- Purpose: keep a toothed belt from running off the open end of a small pulley, and hold that pulley on its shaft.
- Datum: the pulley's outer end face, which is flat.
- The pulley is 49.8 mm over its teeth and has a 19 mm bore with a chamfered mouth. A key 6 mm wide joins it to its shaft.
- The belt's outer edge runs 2 mm inside the face, and its back lies on a 53.2 mm circle.
- The shaft ends 1 mm inside the face and has an M6 thread in its middle.
- One of the pulleys must pass a 70 mm hole with this part fitted.
- It turns at up to 3,050 rpm, dry, under a cover. The belt touches it only lightly.
- Five to a robot arm: 1,500 a year.

One flat disc does both jobs, as belt flange and as end washer. It is 55.8 mm across, so it stands 3 mm above the teeth and 1.3 mm above the belt's back, and a wandering belt can't climb over it. It also passes the 70 mm hole.

The only hole is 6.6 mm for the M6 screw. The shaft ends 1 mm short, so the disc bears on the pulley's face and clamps it.

It is 3 mm thick because it spans the 19 mm bore under the screw's head. Mild sheet would still dish under an M6 screw's full preload, so the screw wants thread lock and a light torque. The key carries the drive, so the clamping need not.

Laser cutting from DC01 sheet gives the whole shape. Tumbling takes off the burr that would fray the belt, and zinc keeps rust off.

The part in CadQuery (millimetres):

```python
"""Pulley rim."""

from math import pi
import cadquery as cq

CLEARANCE = {3: 3.4, 4: 4.5, 5: 5.5, 6: 6.6, 8: 9, 10: 11, 12: 13.5, 16: 17.5}  # ISO 273, medium
BELT_PITCH = 5
PITCH_LINE = 0.57
SMALL_TEETH = 32
WASHER = 3


def tip_radius(teeth):
    return round(teeth * BELT_PITCH / (2 * pi) - PITCH_LINE, 2)


result = (
    cq.Workplane("XY")
    .circle(tip_radius(SMALL_TEETH) + 3)
    .circle(CLEARANCE[6] / 2)
    .extrude(WASHER)
)
```
